- Job: tie the two long rails of a seabed crawler together and carry its machinery floors. Four a year, all alike.
- Datum: the vehicle's middle, at the height of the rails' tops.
- It lies across two rails, 200 wide, centred at x ±700.
- Floor plates lie on it from x ±480 outward, with their undersides at 150.
- Edge members close its ends at x ±1400.
- At the second position from the nose, a hose stay 20 thick is welded on the middle line of its top, from x 80 to 260.
- Worst load, at the two middle positions: while the vehicle is lifted through waves on a leaning cable, two tower legs pull up at x ±380 with 139 kN each. Of each pull, 21 kN hangs at x ±1165 and the rest at the rail.
- The legs lean, so each also pulls level, with about 53 kN along the piece and 67 kN across it.
- Sea water to 6000 m; everything around it is welded.

The height between rail and floor is 150, and the load is mainly bending, so I saw a 150 x 150 x 10 hollow section in S355 to 2800. It needs no fabrication of its own, and its flat top takes floors and tower legs directly.

Between the legs the moment is 118 x 0.32 + 21 x 0.785 = 54.2 kN m. The weakest section is at a flood hole, where about 194 cm³ remains: 280 MPa, plus 11 from the pull along the beam. The floors hold it sideways from x ±480, so the pull across it adds 67 x 0.1 = 6.7 kN m, or 30 MPa. The sum stays about a tenth below the yield of S355, which I accept for a rare worst case.

The edge members shut the ends, and a closed section would be crushed at 6000 m. Two 25 mm holes therefore go through top and bottom at x ±295. There they lie between the floors, clear of both the legs and the rails, so water and air pass freely. Nearer the middle, at x ±220, the hose stay at the second position would cover 20 of the upper hole's 25 at x 220, and its welds would close the rest. That beam would still flood, but let its air out only at x -220. At x ±295 the holes are over 20 clear of both the stay and the legs; the moment there is the same. The outer positions carry less, but one length and one drilling serve all four.

The part in FreeCAD (millimetres):

```python
"""Cross beam. It is drawn along z from the middle of its end at x -1400, with y up; its centre line lies 75 above the rails' tops."""

import FreeCAD as App
import Part
from FreeCAD import Vector

Y = Vector(0, 1, 0)
WIDTH = 3000
FLOOD_D = 25  # every hollow member floods
BEAM, BEAM_WALL = 150, 10
SIDE_RAIL_W = 100
BEAM_END = WIDTH / 2 - SIDE_RAIL_W


def rounded_bar(width, height, radius, length):
    """A solid bar along z with rounded long edges."""
    bar = Part.makeBox(width, height, length, Vector(-width / 2, -height / 2, 0))
    return bar.makeFillet(radius, [e for e in bar.Edges if e.BoundBox.ZLength > length / 2])


def box_beam(width, height, wall, length, drilled=(), d=FLOOD_D):
    """A hollow section along z, drilled through its height."""
    part = rounded_bar(width, height, 2 * wall, length)
    part = part.cut(rounded_bar(width - 2 * wall, height - 2 * wall, wall, length))
    for z in drilled:
        part = part.cut(Part.makeCylinder(d / 2, 2 * height, Vector(0, -height, z), Y))
    return part


result = box_beam(BEAM, BEAM, BEAM_WALL, 2 * BEAM_END, [BEAM_END - 295, BEAM_END + 295])  # between the hose stay and the tower legs
Part.show(result)
```
